A toy robot kicks a 4 g ball with this leg, thigh to ankle. It swings 70° forward about a 3 mm steel shaft with up to 45 N mm.

Take x from the robot's centre plane, y to the back, z from the floor. The shaft is at y −4.5, z 57.5, and a clip at x = 24.45 keeps the leg on it. On the inner side an ABS driving plate, x 10.5 to 13, has to be fixed to the leg. It is rounded at 9.3 mm about the shaft and ends below at z = 52.4. Its 3.06 mm peg, at y −1.5, z 62.7, reaches x = 16. Its 6 mm hub, bored 3.2 mm for the shaft, runs from x = 10.3 to 13.3.

The foot's top is at z = 20.1. Its socket, 10.2 mm wide and 5.6 mm long at the top, is centred at x 20.5, y 3.6, narrows to 10.04 by 5.44 mm and ends at z = 13 with an edge to catch on. A cover surrounds the thigh at x = 25.2 and z = 67.4. Lower down, keep between x = 8.5 and 30.5. Plan for 200,000 a year.

The knee has no work to do, so thigh, knee and shin are one ABS moulding. It is open on the inner side, which keeps the swinging mass low and lets the core pull out.

A 5.4 mm boss gives the shaft 11 mm of bore, which narrows outward from 3.37 to 3.14 mm so that its core pin pulls out. The driving plate's 3.2 mm bore steadies the inner end: over 14 mm the leg can tilt by (0.2 + 0.14) / 2 / 14 = 0.012, or 0.7° each way, about 0.5 mm at the ankle. The driving plate drops into a step in the thigh and is cemented. Its peg sits in a second boss 6 mm from the shaft and takes the drive's 45 / 6 = 7.5 N even if the cement lets go; the blow at the end of the swing is to be tested. A rib joins the two bosses.

At the ankle two catches, 1.25 mm thick, snap under the foot's socket with 0.45 mm barbs. They bend by about 0.43 mm over 7.35 mm, a strain of 1.5 × 1.25 × 0.43 / 7.35² = 1.5 %, which ABS stands. The foot needs no screw.

CAD program (FreeCAD, mm):

```python
"""Leg left."""

import math
import FreeCAD as App
import Part
from FreeCAD import Vector

WALL = 1.3
DRAFT = 0.8  # degrees
PIN_DRAFT = 0.6  # degrees, on bosses and in wells
HIP = (-4.5, 57.5)


def polar(centre, r, angle):
    return (centre[0] + r * math.cos(math.radians(angle)), centre[1] + r * math.sin(math.radians(angle)))


def bearing(a, b):
    return math.degrees(math.atan2(b[1] - a[1], b[0] - a[0]))


HIP_SHAFT_D = 3
SLIP = 0.14  # play of the leg's bore on the shaft, at its narrow outer end
THIGH_X = (11.6, 13.3, 22, 24.3)
STEP_Z = 52.2
THIGH = [(-13.9, 47.2), (-13.9, 66.8, 9.2), (4.8, 66.8, 9.2), (4.8, 50, 3), (0.5, 47.2)]
THIGH_FACE = [(-10.5, 47.4), (-10.2, 62.9, 5.4), (1.2, 62.9, 5.4), (1.8, 50.4, 3), (-0.5, 47.4)]
KNEE, KNEE_D = (-6.5, 46), 7.4
ANKLE_NOTCH = (26.2, 5, 22.6)  # its inner corner
PLATE_PEG, PLATE_PEG_D = polar(HIP, 6, 60), 3.2
SHIN = {43.1: [(10.6, -13), (28.2, -12.7, 4.8), (28.2, 4.3, 2.6), (10.6, 4.6)],
        26: [(13.2, -3.9), (27.3, -3.7, 4.2), (27.3, 8.2, 2.6), (13.2, 8.4)],
        20.3: [(14, -0.9), (27, -0.7, 3.8), (27, 6.4, 2.4), (14, 6.6)]}
FOOT_X = 20.5
ANKLE_W, ANKLE_Y, ANKLE_Z, BARB = 10, (0.9, 6.3), 13, 0.45


def at_x(x):
    """The frame at x, with u along y and v along z."""
    return App.Placement(Vector(x, 0, 0), App.Rotation(Vector(1, 1, 1), 120))


def outline(points, inset=0):
    """A closed line through corners (u, v, radius), drawn inset from them."""
    spots = [Vector(p[0], p[1], 0) for p in points]
    hand = math.copysign(1, sum(a.cross(b).z for a, b in zip(spots, spots[1:] + spots[:1])))
    bends = []
    for k, p in enumerate(spots):
        a = (p - spots[k - 1]).normalize()
        b = (spots[(k + 1) % len(spots)] - p).normalize()
        q = p + Vector(-a.y - b.y, a.x + b.x, 0) * (hand * inset / (1 + a.dot(b)))
        r = max(points[k][2] - math.copysign(1, a.cross(b).z * hand) * inset, 0.25) if len(points[k]) > 2 else 0
        if r:
            half = math.acos(min(a.dot(b), 1)) / 2
            reach = r * math.tan(half)
            middle = q + (b - a).normalize() * (r / math.cos(half) - r)
            bends.append([q - a * reach, middle, q + b * reach])
        else:
            bends.append([q])
    edges = []
    for corner, following in zip(bends, bends[1:] + bends[:1]):
        if len(corner) > 1:
            edges.append(Part.Arc(*corner).toShape())
        edges.append(Part.LineSegment(corner[-1], following[0]).toShape())
    return Part.Wire(edges)


def rect(u0, u1, v0, v1, *radius):
    return [(u0, v0, *radius), (u1, v0, *radius), (u1, v1, *radius), (u0, v1, *radius)]


def lofted(plane, rows):
    """A solid through rows of (height, outline, inset)."""
    wires = []
    for h, points, inset in rows:
        wire = outline(points, inset)
        wire.Placement = plane(h)
        wires.append(wire)
    return Part.makeLoft(wires, True, True)


def rise(length, angle=DRAFT):
    return abs(length) * math.tan(math.radians(angle))


def pad(points, start, end, draft=DRAFT):
    """An outline extruded along x from start to end, narrowing by the draft."""
    return lofted(at_x, [(start, points, 0), (end, points, rise(end - start, draft))])


def post(at, d, start, end, tip=None, seam=60):
    """A round boss or well along x, d across at its end and wider by the draft at its start; or a cone from d to tip.

    The seam is the angle of the cone's seam line, kept where other material covers it.
    """
    wide, narrow = (d + 2 * rise(end - start, PIN_DRAFT), d) if tip is None else (d, tip)
    if end < start:
        start, end, wide, narrow = end, start, narrow, wide
    solid = Part.makeCone(wide / 2, narrow / 2, end - start)
    solid.Placement = at_x(start) * App.Placement(Vector(at[0], at[1], 0), App.Rotation(Vector(0, 0, 1), seam))
    return solid


def bore(at, d, start, end, lead):
    """A pin hole from its mouth at start, with a lead-in chamfer."""
    hole = Part.makeCylinder(d / 2, end - start, Vector(start, *at), Vector(1, 0, 0))
    return hole.fuse(post(at, d + 2 * lead, start, start + lead, d))


def turned(at, angle, points):
    """An outline turned by an angle and moved to a place."""
    return [(*polar(polar(at, p[0], angle), p[1], angle + 90), *p[2:]) for p in points]


def shin_plane(z):
    """The shin's top and bottom lean by the draft."""
    lean = DRAFT if z > 40 else -DRAFT if z < 23 else 0
    return App.Placement(Vector(FOOT_X, 0, z), App.Rotation(Vector(0, 1, 0), lean))


def shin(rows):
    return lofted(shin_plane, [(z, [(p[0] - FOOT_X, *p[1:]) for p in points], inset) for z, points, inset in rows])


def make_leg_left():
    """Thigh, knee and shin in one, open on the inner side."""
    top, calf, ankle = SHIN
    opened = {z: [p if len(p) > 2 else (p[0] - 4, p[1] + math.copysign(0.15, p[1])) for p in points] for z, points in SHIN.items()}

    leg = lofted(at_x, [(THIGH_X[0], THIGH, 0), (THIGH_X[2], THIGH, 0.17), (THIGH_X[3], THIGH_FACE, 0)])
    leg = leg.cut([Part.makeBox(THIGH_X[1], 30, 70 - STEP_Z, Vector(0, -20, STEP_Z)),
                   pad([(-12.2, 46), (-7.2, 52.2, 1), (-1, 48.6), (-1, 46)], 26, THIGH_X[2])])

    knee = post(KNEE, KNEE_D, 18, 23.8, seam=270)
    knee = knee.makeFillet(0.4, [e for e in knee.Edges if abs(e.CenterOfMass.x - 23.8) < 0.01])
    leg = leg.fuse([pad(rect(-12.6, 2, 43, 48), THIGH_X[0], THIGH_X[2] + 0.6), knee])
    leg = leg.cut(post(KNEE, 4.2, 25, 23, seam=270))

    leg = leg.fuse(shin([(top + 1.2, [(p[0] - (len(p) < 3), *p[1:]) for p in SHIN[top]], 1),
                         *((z, points, 0) for z, points in SHIN.items())]))
    leg = leg.cut(shin([(top - 0.2, opened[top], WALL + 0.1),
                        (calf + 0.2, opened[calf], WALL + 0.1),
                        (ankle + WALL, [(p[0], p[1] + (0.6 if p[1] > 0 else -0.6), *p[2:]) for p in opened[ankle]], WALL + 0.1)]))
    leg = leg.cut(pad(rect(ANKLE_NOTCH[1], 12, ankle - 1, ANKLE_NOTCH[2], 0.5), 29, ANKLE_NOTCH[0], draft=2))

    # Rooms, hub and ankle catches
    leg = leg.cut([pad([(-12.5, STEP_Z + 0.1), (-12.5, 65.4, 7.8), (3.4, 65.4, 7.8), (3.4, STEP_Z + 0.1)], 10, THIGH_X[2] - 1.2),
                   post((HIP[0], HIP[1] + 0.6), 9, 15, THIGH_X[3] - WALL),
                   pad(rect(-11.2, 0.6, 44.4, STEP_Z - 1.1, 1), 10, THIGH_X[2] - 1.2)])
    # The peg's boss ends within the thigh's skin
    within = lofted(at_x, [(THIGH_X[0], THIGH, 0.3), (THIGH_X[2], THIGH, 0.47), (THIGH_X[3], THIGH_FACE, 0.3)])
    leg = leg.fuse([post(HIP, 5.4, THIGH_X[3] - 0.8, THIGH_X[1]),
                    post(PLATE_PEG, PLATE_PEG_D + 2, THIGH_X[3] - 1, THIGH_X[1]).common(within),
                    pad(turned(HIP, bearing(HIP, PLATE_PEG), rect(2, 4.2, -1.4, 1.4)), THIGH_X[3] - 0.8, THIGH_X[1], draft=PIN_DRAFT)])
    leg = leg.cut([post(HIP, HIP_SHAFT_D + SLIP, THIGH_X[1], THIGH_X[3] + 0.1),
                   bore(PLATE_PEG, PLATE_PEG_D, THIGH_X[1], THIGH_X[1] + 3, 0.3),
                   post(PLATE_PEG, PLATE_PEG_D - 0.4, THIGH_X[1] + 2, THIGH_X[2] - 1.5)])
    for y, way in zip(ANKLE_Y, (1, -1)):
        catch = [(0, ankle + 0.6), (0, ANKLE_Z - 0.05), (-BARB, ANKLE_Z - 0.05), (-BARB, ANKLE_Z - 0.6),
                 (0.3, ANKLE_Z - 2.2), (1.25, ANKLE_Z - 2.2), (1.25, ankle + 0.6)]
        leg = leg.fuse(pad([(y + way * u, z) for u, z in catch], FOOT_X - ANKLE_W / 2, FOOT_X + ANKLE_W / 2, draft=PIN_DRAFT))
    return leg.removeSplitter()


result = make_leg_left()
Part.show(result)
```
